Inside each outer diaphragm plate of our pump we want a strong core; polypropylene, 3 mm thick, is moulded round it to keep acid away. Datum: the core's inner face on the axis; z towards the liquid.

At z = 0 the core butts against an aluminium collar, 24 mm across with a 12.5 mm hole. An M12 stud comes through and engages 17 mm; no thread may open to the liquid. The jacket's underside, also at z = 0, presses on the diaphragm outside the collar.

The fitter tightens the plate to 40 Nm with a 41 mm socket over the jacket. With the jacket on, there is room for 145 mm across and 40 mm high, and the plate should support the diaphragm out to 69 mm radius.

Worst load: 8.4 bar on the liquid side with nothing behind the disc but its hub. 10,000 a year.

Pressure on an unsupported disc bends it most at the hub. It is 13 mm thick there, and I estimate peaks of about 80 MPa at 8.4 bar, still to be tested: easy for C45 steel and too much for plastic. The disc thins to 4 mm at its 132 mm rim, where there is little to carry.

Disc, hexagon and pad come from one drop forging, which wastes less steel than turning such a shape from bar. The hexagon is drafted, about 33 mm across flats at its top. With the jacket over it, it suits the 41 mm socket, which passes its 40 Nm through the jacket to the steel.

Below the disc a 22 mm pad stands 3 mm proud. It passes through the jacket and meets the collar metal to metal, so the stud's preload doesn't creep away. The M12 hole is threaded 20 mm deep and stays blind, with about 5 mm of steel above the drill's point. Only pad and hole are machined; zinc plating follows.

CAD program (CadQuery, mm):

```python
"""Plate core."""

from math import cos, radians, tan
import cadquery as cq

COLLAR_R = 12
CORE_R, CORE_T, CORE_RIM, CORE_AF, CORE_H, SKIN = 66, 13, 4, 35, 30, 3
CORE_TAP = (12, 10.2, 20, 23)


def revolved(*points):
    """A round body about Z from its half section; a third number rounds that corner."""
    outline = [p[:2] for p in points]
    section = cq.Sketch().polygon(outline + outline[:1])
    for r, z, radius in [p for p in points if len(p) == 3]:
        section.reset().vertices(cq.selectors.NearestToPointSelector((r, z, 0))).fillet(radius)
    return cq.Workplane("XZ").placeSketch(section.reset()).revolve(360, (0, 0, 0), (0, 1, 0))


def drilled(d, depth):
    """A blind hole down from z = 0, with the drill's point."""
    return revolved((0, 0), (d / 2, 0), (d / 2, -depth), (0, -depth - d / 2 * tan(radians(20))))


def tapped(thread, drill, thread_depth, depth):
    return drilled(drill, depth).union(cq.Workplane("XY").circle(thread / 2).extrude(-thread_depth))


def core_forging():
    """A tapered disc with a hexagon on top and, below, a pad that the inner plate's collar meets."""
    top = SKIN + CORE_T
    disc = revolved((0, 0), (COLLAR_R - 1, 0), (COLLAR_R - 0.5, SKIN, 2), (CORE_R, SKIN),
                    (CORE_R - 0.4, SKIN + CORE_RIM, 2), (0.6 * CORE_AF + 2, top), (0, top))
    flats = (
        cq.Sketch()
        .regularPolygon((CORE_AF / 2 - 1) / cos(radians(30)), 6, angle=30)
        .vertices().fillet(2)
    )
    hexagon = cq.Workplane("XY", origin=(0, 0, CORE_H)).placeSketch(flats).extrude(top - CORE_H, taper=-5)

    # the foot of the hexagon, inside the rim of the flat it stands on
    reach = 0.6 * CORE_AF + 1
    foot = cq.selectors.BoxSelector((-reach, -reach, top - 0.1), (reach, reach, top + 0.1), boundingbox=True)
    return disc.union(hexagon).edges(foot).fillet(2)


core = core_forging().cut(tapped(*CORE_TAP).rotate((0, 0, 0), (1, 0, 0), 180))

result = core
```
